- Yearly need: 20,000.
- The plastic guide bush of a vacuum interrupter keeps the stem from twisting its bellows. This part stops the bush itself from turning, and gives a steel cover something to be welded to.
- Datum: the steel end cap's outer face, z = 0, on which it is brazed. The cap's central opening is flared, about 37 mm at the face.
- Bush: a 32.8 mm sleeve in the middle and six ribs at 60°, reaching out to a radius of 22 mm. The ribs taper from 2.6 mm wide at z = 3.2, under the bush's flange, to 2.53 at z = 0. The bush is pressed in from above and must have no play.
- Cover: a skirt with 53.4 mm inner diameter, from z = 0.4 up, welded through its side.
- Brazing at 900 °C happens before the bush goes in.

The ribs need six slots and the cover needs a solid edge, which a flat ring gives in one stamping. Stainless 304L suits both the braze to the cap and the weld to the cover.

It is 2 mm thick: enough edge for the welds under the skirt, and still 1.2 mm short of the bush's flange, so the bush seats on its ribs and not on this ring.

The notches are 2.5 mm wide. The tapered ribs are 0.03 to 0.08 mm wider over that depth, so pressing the bush home wedges them without play. Each notch runs out from the 36 mm bore to a radius of 23 mm, 1 mm past the rib's end. The web outside it is 3.5 mm wide, more than the sheet's thickness, so it punches cleanly.

At 53.1 mm outside, the ring lets the skirt slip over with 0.15 mm all round, a gap that a laser spot can bridge.

CAD program (FreeCAD, mm):

```python
"""Key ring."""

import FreeCAD as App
import Part
from FreeCAD import Vector

SHEET_PLAY = 0.3  # on the diameter, where a pierced or drawn piece fits
RETAINER_D = 55
RETAINER_T = 0.8
BUSH_D = 46
RIBS = 6
SLEEVE_D = 32.8
KEY_D = RETAINER_D - 2 * RETAINER_T - SHEET_PLAY
KEY_BORE, KEY_T, NOTCH_W = 36, 2, 2.5  # the ribs wedge into the key ring's notches


def notches():
    notch = Part.makeBox((BUSH_D - SLEEVE_D) / 2, NOTCH_W, KEY_T, Vector(SLEEVE_D / 2, -NOTCH_W / 2, 0))
    return [notch.rotated(Vector(0, 0, 0), Vector(0, 0, 1), i * 360 / RIBS) for i in range(RIBS)]


ring = Part.makeCylinder(KEY_D / 2, KEY_T)
ring = ring.cut(Part.makeCylinder(KEY_BORE / 2, KEY_T))
result = ring.cut(notches()).removeSplitter()

Part.show(result)
```
